Design the insulation for a hot-gas pipe inside a cooling cabinet. The pipe is 12.7 mm copper at up to 90 °C in 35 °C air, and the insulation's skin may reach 60 °C.

Datum is the corner where the pipe's vertical axis meets its slanted part. From there:
- The vertical part rises to a brass fitting whose flat end face is 1,670 mm up. That face is a ring from 13.4 to 18.4 mm in diameter, and the insulation must close against it.
- The slant runs 118 mm down, 5° left of vertical, looking rearward.
- The pipe then turns 90° forward. Both bends have a 40 mm centre-line radius.
- On the forward leg, a nut's back face rests 88.5 mm from the slant's lower corner. The nut must be able to slide back 12 mm.

Cabinet clamps guide the insulated pipe and adjust from 25 to 35 mm. The fitting is already on when the insulation arrives; the lower end is still plain. Quantity: 1,500 a year.

Extruded closed-cell nitrile tube suits this: it bears about 105 °C, comes in lengths, and needs no mould. It is cut to about 1.85 m and fed over the plain lower end, taking its bends from the copper. That avoids a slit and a glued seam.

The 14 mm bore leaves 0.65 mm a side for sliding round the bends. The outside is 31 mm, inside the clamps' range, which gives an 8.5 mm wall. Taking 0.04 W/mK for the foam and 9 W/m²K at the skin, the skin settles near 50 °C; a 3 mm wall would reach about 65 °C.

The top is cemented to the fitting. The shared ring is only 2.2 mm wide, so it closes the end while the bends hold the sleeve. The lower end stops 76.5 mm along the forward leg, exactly the nut's 12 mm of travel, and stays uncemented so that it can be pushed back for flaring.

The model, in CadQuery:

```python
"""Gas sleeve."""

import math

import cadquery as cq

REACH = 114  # riser axis to the mouth of the nut
FLANGE = 8  # of a nut, behind the flare
NUT_TRAVEL = 12  # a nut slides back to the foam, so that the cones meet before the threads

run, offset, slant, sleeve_d = 1710, 5, 118, 31
bend_r, sleeve_bore = 40, 14  # 1/2 inch EN 12735 tube
male_l = 19  # SAE J513 1/2 flare
hex_l, neck_l = 13, 8
nut_depth = 17.5  # JIS B 8607 class 2 nut, for R410A

# places along a line, from its offset bend
adaptor_l = neck_l + hex_l + male_l
knee_x = -slant * math.sin(math.radians(offset))
knee_z = -slant * math.cos(math.radians(offset))
leg = REACH - nut_depth  # to the flare's root
sleeve_top, sleeve_leg = run - adaptor_l, leg - FLANGE - NUT_TRAVEL


def pipe(outside, bore, top, leg):
    """A riser, an offset to the left and an elbow to the front."""
    path = cq.Wire.makePolygon(
        [(0, 0, top), (0, 0, 0), (knee_x, 0, knee_z), (knee_x, -leg, knee_z)]
    ).fillet(bend_r)
    return (
        cq.Workplane("XY", origin=(0, 0, top))
        .circle(outside / 2)
        .circle(bore / 2)
        .sweep(path)
    )


result = pipe(sleeve_d, sleeve_bore, sleeve_top, sleeve_leg)
```
